- Front and side cover of a small tracked robot. x from the centre (right side negative), y back from its front face, z up from the ground; mm.
- It slides rearward onto a deck plate 67.4 wide, z = 31 to 33, that ends in a rear wall at y = 85. Two bosses on that wall, 8 across at x = ±14, z = 78.5, reach forward to y = 80.
- Two M3 screws enter posts at x = ±21, z = 33, y = 2, above a chassis nose that ends at z = 29.2.
- Camera: board 32 square, M2 holes on 28, front at y = 6, z = 49.5; lens 14 across.
- Lamps: M10 stems at x = ±21.5, z = 71; nuts 12 across flats, 3 thick.
- Three toggles in the right wall, y = 15, z = 42.5, 52.5 and 62.5: M6 bushes, bodies 13 long, 7.9 high. Finger force 3 N.
- Leads are plugged in from above. A 2 mm lid then slides forward; its ribs, x = ±31.4 to ±33.7, hang 1.2 below it.
- Tracks start at x = ±38.4. Height limit 95.
- Warm air must escape. Ten a year.

The face carries the lamps, lens and screws, so I print the hood face down in PETG. The face takes the bed's finish, and rails, ledges and ribs rise straight up from it. Walls are 2 mm, and 72 mm overall leaves 2.4 mm to each track.

Rails under and over the deck's edges overlap them by 1.2 mm and hold the long sides. Two screws at the front are then enough.

The roof stays open behind a short brow, undercut at 45 degrees so that the lid's edge slips beneath it. Grooved ledges take the lid's ribs. A cross tie near the rear joins the two ledges, since the open top would otherwise leave the walls free to spread.

Four ribs run between and beside the toggles. They stiffen the wall against the finger and, with 0.3 mm on each side of the switch bodies, keep these from turning. Hexagonal traps hold the lamp nuts, and bosses 4 mm long set the camera's depth. Nine slots high in each side let warm air out.

CAD program (build123d, mm):

```python
"""Body. The white hood: face, brow and sides. It slides onto the deck from the front, and its leads are plugged in through the open roof."""

from build123d import *

SIDES = (1, -1)  # left, right
PLAY, LEAD_IN = 0.3, 0.4  # between printed pieces, and at the mouths of their holes
M3_CLEAR = 3.4
M2_INSERT = 3
M2_DEPTH = 4.5
BOSS_L = 7
BODY_W, BODY_Z0, BODY_Z1, ROOF_R, FACE_EDGE = 72, 29.5, 85, 0.8, 0.3
BODY_L, WALL = 87, 2
INNER_X, ROOF_Z, BACK_Y = BODY_W / 2 - WALL, BODY_Z1 - WALL, BODY_L - WALL
FACE_SCREW_X, FACE_SCREW_Z = 21, 33
RAIL_W, RAIL_T = 1.5, 1.6
RIB_H, RIB_L, RIB_TAPER = 6.4, 43, 18
LID_Y = 9
LID_LAND = 0.4
LEDGE_W = 4.5
LEDGE_H = 3
LEDGE_T = 1.6
TIE_W, TIE_BRIDGE, TIE_Y = 4, 4, BODY_L - BOSS_L - PLAY
GROOVE_X = INNER_X - LEDGE_W + LEDGE_T
CHASSIS_Z1 = 31
LAMP_X, LAMP_Z = 21.5, 71
STEM_D = 10
LAMP_NUT_AF, LAMP_NUT_H, TRAP_WALL = 12, 3, 1.2
CAMERA_Z = 49.5
LENS_D = 14
CAMERA_Y = 6
CAMERA_HOLES = 28
CAMERA_BOSS = 6
CAMERA_SCREWS = [(i * CAMERA_HOLES / 2, CAMERA_Z + j * CAMERA_HOLES / 2) for i in (-1, 1) for j in (-1, 1)]
SWITCH_Y, SWITCH_Z0, SWITCH_PITCH, SWITCH_HOLE = 15, 42.5, 10, 6.4
THROW = 12
SWITCH_BODY = (7.9, 13, 9.6)
SWITCHES = [(SWITCH_Z0 + k * SWITCH_PITCH, lean) for k, lean in enumerate((THROW, -THROW, THROW))]
DECK_T = 2
DECK_Z = CHASSIS_Z1 + DECK_T
VENT_W, VENT_PITCH = 2, 3.6
SIDE_VENT_Y, SIDE_VENT_Z, SIDE_VENT_L, SIDE_VENT_STEP, SIDE_VENTS = 50, 74, 18, 21, (3, 3)
REARWARD = Rot(-90, 0, 0)


def outboard(side):
    return Rot(0, 90 * side, 0)


def on_switch(z, out=0):
    return Pos(-BODY_W / 2 - out, SWITCH_Y, z) * outboard(-1)


def across(y):
    """The plane at y, seen from the front: sketch in x and z, extrude toward the front."""
    return Plane.XZ.offset(-y)


def span(u0, u1, v0, v1):
    """A rectangle between two pairs of bounds, for the open sketch."""
    return Pos((u0 + u1) / 2, (v0 + v1) / 2) * Face.make_rect(abs(u1 - u0), abs(v1 - v0))


with BuildPart() as part:
    with BuildSketch(across(0)) as outline:
        add(span(-BODY_W / 2, BODY_W / 2, BODY_Z0, BODY_Z1))
        fillet(outline.vertices().group_by(Axis.Y)[-1], ROOF_R)
    extrude(amount=-BODY_L)
    chamfer(part.faces().sort_by(Axis.Y)[0].edges(), FACE_EDGE)
    with BuildSketch(across(WALL)):
        add(span(-INNER_X, INNER_X, BODY_Z0, ROOF_Z))
    extrude(amount=-BODY_L, mode=Mode.SUBTRACT)
    with BuildSketch(Plane.YZ):  # opening for the lid, undercut at the brow
        Polygon((LID_Y, BODY_Z1), (LID_Y, BODY_Z1 - LID_LAND), (LID_Y - WALL + LID_LAND, ROOF_Z), (BODY_L, ROOF_Z), (BODY_L, BODY_Z1), align=None)
    extrude(amount=INNER_X, both=True, mode=Mode.SUBTRACT)
    with BuildSketch(across(WALL)):  # ledges, grooved for the lid's ribs
        for side in SIDES:
            add(span(side * INNER_X, side * (INNER_X - LEDGE_W), ROOF_Z - LEDGE_H, ROOF_Z))
            add(span(side * INNER_X, side * GROOVE_X, ROOF_Z - LEDGE_H + LEDGE_T, ROOF_Z), mode=Mode.SUBTRACT)
    extrude(amount=-(BACK_Y - WALL - PLAY))
    with BuildSketch(Plane.XY.offset(ROOF_Z - LEDGE_H)):  # tie between the ledges; 45 degree gussets carry it as it is printed
        ledge_x, front = INNER_X - LEDGE_W, TIE_Y - TIE_W
        Polygon((0, TIE_Y), (0, front), (TIE_BRIDGE / 2, front), (ledge_x, front + TIE_BRIDGE / 2 - ledge_x), (ledge_x, TIE_Y), align=None)
        mirror(about=Plane.YZ)
    extrude(amount=LEDGE_T)
    with BuildSketch(Plane.YZ):  # air outlets
        with Locations((SIDE_VENT_Y, SIDE_VENT_Z)):
            with GridLocations(SIDE_VENT_STEP, VENT_PITCH, *SIDE_VENTS):
                SlotOverall(SIDE_VENT_L, VENT_W)
    extrude(amount=BODY_W / 2, both=True, mode=Mode.SUBTRACT)
    with BuildSketch(across(WALL)):  # rails under and over the deck's edges
        for side in SIDES:
            add(span(side * INNER_X, side * (INNER_X - RAIL_W), BODY_Z0, CHASSIS_Z1 - PLAY))
            add(span(side * INNER_X, side * (INNER_X - RAIL_W), DECK_Z + PLAY, DECK_Z + PLAY + RAIL_T))
    extrude(amount=-(BACK_Y - WALL - PLAY))
    mouths = part.edges().filter_by(Axis.X).filter_by_position(Axis.Y, BACK_Y - 2 * PLAY, BACK_Y)
    chamfer(mouths.filter_by_position(Axis.Z, CHASSIS_Z1 - 2 * PLAY, DECK_Z + 2 * PLAY), 2 * LEAD_IN)
    for k in range(len(SWITCHES) + 1):  # ribs: brace the wall at the toggles and keep these from turning
        with BuildSketch(Plane.XY.offset(SWITCH_Z0 + (k - 0.5) * SWITCH_PITCH)):
            with Locations((-INNER_X, WALL)):
                Polygon((0, 0), (RIB_H, 0), (RIB_H, RIB_L - RIB_TAPER), (0, RIB_L), align=None)
        extrude(amount=(SWITCH_PITCH - SWITCH_BODY[0]) / 2 - PLAY, both=True)
    with BuildSketch(across(WALL)):  # traps for the lamp nuts
        with Locations([(side * LAMP_X, LAMP_Z) for side in SIDES]):
            RegularPolygon((LAMP_NUT_AF + PLAY) / 2 + TRAP_WALL, 6, major_radius=False)
            RegularPolygon((LAMP_NUT_AF + PLAY) / 2, 6, major_radius=False, mode=Mode.SUBTRACT)
    extrude(amount=-LAMP_NUT_H)
    with BuildSketch(across(WALL)):  # camera bosses
        with Locations(CAMERA_SCREWS):
            Circle(CAMERA_BOSS / 2)
    extrude(amount=WALL - CAMERA_Y)
    with BuildSketch(across(0)):  # lens, lamps and face screws
        with Locations((0, CAMERA_Z)):
            Circle(LENS_D / 2 + PLAY)
        with Locations([(side * LAMP_X, LAMP_Z) for side in SIDES]):
            Circle((STEM_D + PLAY) / 2)
        with Locations([(side * FACE_SCREW_X, FACE_SCREW_Z) for side in SIDES]):
            Circle(M3_CLEAR / 2)
    extrude(amount=-WALL, mode=Mode.SUBTRACT)
    with Locations([Pos(x, CAMERA_Y, z) * REARWARD for x, z in CAMERA_SCREWS]):
        CounterSinkHole(M2_INSERT / 2, M2_INSERT / 2 + PLAY, M2_DEPTH, 90)
    with Locations([on_switch(z) for z, _ in SWITCHES]):
        Hole(SWITCH_HOLE / 2, WALL)

result = part.part
```
